Needed, 50 a year: a piece inside a drone's body that aligns the two half shells at their seam and gives an antenna mast something to screw into.

- Shells: 2 mm ABS, bonded at the seam plane. Their inner face has a 79 mm radius in section, about a circle of 85 mm radius in the seam plane.
- Arm roots begin about 15° to either side of the mast, seen from above.
- Mast: two M3 screws at ±7.5° round the body, 7° above the seam on the section's arc. They come from outside once the shells are closed, and reach 8 mm in from the outer skin.
- A cable passes midway between them through a 6.5 mm hole.
- Load: about 4 N at 5 g, acting 100 mm above the screws; the mast's foot is 20 mm high, with the screws at mid-height.

Once the shells are shut, a nut would have to be held at a slant through the 236 mm hatch in the top, about 45 mm out beyond its edge and 60 mm down, so I put the threads inside beforehand. I make one curved strip that is glued across the seam, laps the joint and carries two brass inserts.

The strip follows the shell with 0.05 mm for glue. It is 2 mm thick and spans 25° round the body, which stays clear of the arm roots. It reaches 7° below the seam, but 14° above it, so that there is as much strip above the screws as below the seam.

Behind each screw stands an 8 mm boss with a blind 4 mm hole, 7 mm deep, for a 6 mm insert. The closed end keeps water out of the body. The mast pries with 4 N x 100 mm over about 10 mm of foot, or 20 N per insert, which is little.

The face curves in two directions and the bosses point along different radii. Powder-printed PA12 gives that without a mould.

The model, in FreeCAD:

```python
"""Mast backing."""

import math
import FreeCAD as App
import Part
from FreeCAD import Vector

GLUE = 0.1  # twice the bond line between strip and shell
INSERT_D = 4
INSERT_L = 6
BODY_R, SIDE_R = 166, 81  # at the equator; radius of the curved side
WALL = 2
CABLE_HOLE = 6.5
STRIP_T, STRIP_ARC, STRIP_RISE, BACKING_BOSS_D = 2, 25, 7, 8  # strips inside the seam locate the shells and lap their joint
MAST_RISE = 7
MAST_SCREWS = [(-7.5, MAST_RISE), (7.5, MAST_RISE)]
X, Z = Vector(1, 0, 0), Vector(0, 0, 1)
FLIP = App.Placement(Vector(), App.Rotation(X, 180))


def polar(r, angle):
    return r * math.cos(math.radians(angle)), r * math.sin(math.radians(angle))


def aim(point, way):
    """A place whose z axis points along way."""
    return App.Placement(point, App.Rotation(Z, way))


def on_side(azimuth, rise, inset=0):
    """A place on the body's curved side, with z pointing inward."""
    r, z = polar(SIDE_R - inset, rise)
    out, up = polar(1, rise)
    turn = App.Placement(Vector(), App.Rotation(Z, azimuth))
    return turn * aim(Vector(BODY_R - SIDE_R + r, 0, z), Vector(-out, 0, -up))


def seam_strip(azimuth, low, high, screws=()):
    """A strip that lies inside the seam between two stubs, from one rise to another, with a boss and an insert's hole behind each screw."""
    hub, face = BODY_R - SIDE_R, SIDE_R - WALL - GLUE / 2
    places = [on_side(a - azimuth, rise, WALL + GLUE) for a, rise in screws]

    def at(radius, rise):
        x, z = polar(radius, rise)
        return Vector(hub + x, 0, z)

    back, middle = face - STRIP_T, (low + high) / 2
    profile = Part.Wire([
        Part.Arc(at(face, high), at(face, middle), at(face, low)).toShape(),
        Part.LineSegment(at(face, low), at(back, low)).toShape(),
        Part.Arc(at(back, low), at(back, middle), at(back, high)).toShape(),
        Part.LineSegment(at(back, high), at(face, high)).toShape(),
    ])
    section = Part.Face(profile).rotated(Vector(), Z, -STRIP_ARC / 2)
    strip = section.revolve(Vector(), Z, STRIP_ARC)
    if places:
        boss = Part.makeCylinder(BACKING_BOSS_D / 2, INSERT_L + 1, Vector(0, 0, STRIP_T / 2))
        strip = strip.multiFuse([boss.transformed(place.toMatrix()) for place in places]).removeSplitter()
        strip = strip.cut(insert_holes([place * FLIP for place in places]))
    return strip


MAST_SEAM = 0


def insert_holes(places):
    """Blind holes for heat-set inserts, each along its place's -z."""
    hole = Part.makeCylinder(INSERT_D / 2, INSERT_L + 2, Vector(0, 0, -INSERT_L - 1))
    return Part.makeCompound([hole.transformed(place.toMatrix()) for place in places])


backing = seam_strip(MAST_SEAM, -STRIP_RISE, MAST_RISE + STRIP_RISE, MAST_SCREWS)
cable_hole = Part.makeCylinder(CABLE_HOLE / 2, 6 * WALL, Vector(0, 0, -3 * WALL))
backing = backing.cut(cable_hole.transformed(on_side(0, MAST_RISE).toMatrix()))

result = backing
Part.show(result)
```
